- Purpose: soften the pitch-side edge of a portable camera track, where a player may slide into it.
- Measured from the track's centre line, the fixed track ends at 200 mm. The carriage's shell passes at 190 mm, its lower edge 64 mm above ground. Below it, the studs of the carriage's hold-down rollers pass at 191 mm, 39 mm above ground.
- The rail tops stand 53 mm above ground and must be shielded.
- Four pieces in a row should cover nearly 6 m. One person lays and lifts them, without tools.
- They lie on wet turf and must stay upright by themselves.
- 48 a year.

A player should meet foam before metal, so the pad has to stand higher than the rail. It is 88 mm high, 35 mm above the rail top.

The foot is 116 mm wide and the sides lean in to a 92 mm crown, which keeps a loose pad steady on uneven grass. Both upper edges are rounded to 44 mm, leaving only a narrow flat on top and no corner to catch a leg. The profile is constant, so each pad is simply sawn from closed-cell foam block, which doesn't soak up water, with no mould. Its green cover is sprayed on after sawing.

At 1473 mm long, four cover 5.9 m and each remains easy to carry. With its centre 270 mm from the track's centre line, the pad lies 12 mm clear of the fixed track and, at the height of the shell's lower edge, about 33 mm clear of the shell. The gap to the carriage is smallest at the hold-down studs, about 26 mm.

The model, in CadQuery:

```python
"""Padding. A foam profile that lies along the pitch side; its green cover is drawn as one with the foam.
x = 0 is the pad's own middle, 270 from the track's centre line, and z = 0 is the ground."""

import cadquery as cq

PADDING_L = 1475
PADDING = (116, 92, 88, 44)

foot, crown, height, r = PADDING
pad = (
    cq.Workplane("XZ")
    .polyline([(-foot / 2, 0), (foot / 2, 0), (crown / 2, height), (-crown / 2, height)])
    .close()
    .extrude(PADDING_L / 2 - 1, both=True)
    .edges("|Y and >Z")
    .fillet(r)
)

result = pad
```
